The filter cabinet needs a door over its lower chamber. Datums: the cabinet's front face, underside and centre plane. The cabinet is 712 mm wide.

The doorway's raised edge is 652 mm wide, from 30 to 622 mm high, and stands 12 mm forward. A 10 mm sponge on the door must be squeezed to 6.5 against it. Another door begins at 658 mm.

Two hinges bear on a side face 356 mm left of centre. Their M4 screws are 11 mm forward, at 147, 163, 480 and 496 mm height. Two latches, 22 mm in diameter with 20 mm flats, sit 297 mm right of centre, at 131 and 545 mm. Two stiffening bars, 628 mm long, will be welded across the inside.

Suction may reach 2 kPa with the inlets shut. Oil mist inside. 400 a year.

Squeezing the sponge to 6.5 mm puts the door's inner face 18.5 mm ahead of the cabinet. A pan with folded rims suits that: the rims stiffen the sheet, and the left one gives the hinges their side face.

The pan is 712 wide, 649 high and 17 deep, in 2.5 mm S235. Its rims stop 4 mm short of the cabinet, so they cannot hold the seal off the doorway's edge. Its top is 5 mm below the next door.

Suction of 2 kPa on the 0.39 m² doorway pulls inward with about 770 N. That helps the seal, and the welded bars share the load.

The blank is laser-cut, with latch holes 22.3 mm across and 20.3 over the flats, so the latches cannot turn. The hinge holes lie 10 mm behind the face, close to a bend that would distort them, so they are drilled after folding. The corners are welded shut and the door is powder-coated.

The part in CadQuery (millimetres):

```python
"""Lower door. Its origin is its own face and lower edge, 21 mm ahead of the cabinet's front face and 4 mm above its underside.

The heights among the constants are from the floor, 699 mm below the cabinet's underside;
HINGE_X and DOOR_FACE are from the cabinet's middle, 356 mm behind its front face.
"""

import cadquery as cq

WALL = 2.5
SEAM = 0.3
HALF = 356
DOOR_FACE, DOOR_DEPTH = 377, 17
LOWER_DOOR_Z, LOWER_DOOR_H = 703, 649
HINGE_X = 357
HINGE_Z = (838, 1171, 1475, 1820)
HINGE_SCREW_X = 10
HINGE_SCREW_Z = (8, 24)
LATCH_Y, LATCH_Z = 297, (830, 1244, 1516, 1839)
LATCH_D = 22
LATCH_FLATS = 20
CLEAR = {3: 3.4, 4: 4.5, 5: 5.5, 6: 6.6, 8: 9, 10: 11}
SIDES = (-1, 1)


def folded(width, depth, length):
    """A sheet bent to a channel along z: its face lies on x = 0, and its rims point to -x."""
    inside = (
        cq.Workplane("XY")
        .center(-(depth + WALL) / 2, 0)
        .rect(depth - WALL, width - 2 * WALL)
        .extrude(length / 2, both=True)
        .edges("|Z and >X")
        .fillet(WALL)
    )
    return (
        cq.Workplane("XY")
        .center(-depth / 2, 0)
        .rect(depth, width)
        .extrude(length / 2, both=True)
        .edges("|Z and >X")
        .fillet(2 * WALL)
        .cut(inside)
    )


def folded_pan(width, height, depth):
    """The face lies on x = 0 and the lower edge on z = 0."""
    # face and bends
    across = folded(width, depth, height - 4 * WALL)
    upright = folded(height, depth, width - 4 * WALL).rotate((0, 0, 0), (1, 0, 0), 90)
    pan = across.union(upright)

    # corner relief, without the weld that fills it
    relief = (
        cq.Workplane("YZ")
        .rarray(width, height, 2, 2)
        .rect(5 * WALL, 5 * WALL)
        .extrude(2.5 * WALL, both=True)
    )
    pan = pan.cut(relief)

    # rims, which meet corner to corner
    rim = depth - 2.5 * WALL
    x = -depth + rim / 2
    for side in SIDES:
        pan = pan.union(
            cq.Workplane("XY")
            .box(rim, WALL, height - 2 * (WALL + SEAM))
            .translate((x, side * (width - WALL) / 2, 0))
        )
        pan = pan.union(
            cq.Workplane("XY")
            .box(rim, width - 2 * (WALL + SEAM), WALL)
            .translate((x, 0, side * (height - WALL) / 2))
        )
    return pan.translate((0, 0, height / 2))


bottom = LOWER_DOOR_Z
height = LOWER_DOOR_H
latches = [(LATCH_Y, z - bottom) for z in LATCH_Z[:2]]
hinge_seats = [
    (HINGE_X + HINGE_SCREW_X - DOOR_FACE, hinge + z - bottom)
    for hinge in HINGE_Z[:2]
    for z in HINGE_SCREW_Z
]

hinge_holes = (
    cq.Workplane("XZ", origin=(0, -HALF, 0))
    .pushPoints(hinge_seats)
    .circle(CLEAR[4] / 2)
    .extrude(2 * WALL, both=True)
)

latch_holes = (
    cq.Workplane("YZ")
    .pushPoints(latches)
    .circle(LATCH_D / 2 + 0.15)
    .extrude(-WALL)
    .intersect(
        cq.Workplane("YZ")
        .pushPoints(latches)
        .rect(LATCH_FLATS + 0.3, LATCH_FLATS + 0.3)
        .extrude(-WALL)
    )
)

result = folded_pan(2 * HALF, height, DOOR_DEPTH).cut(hinge_holes).cut(latch_holes)
```
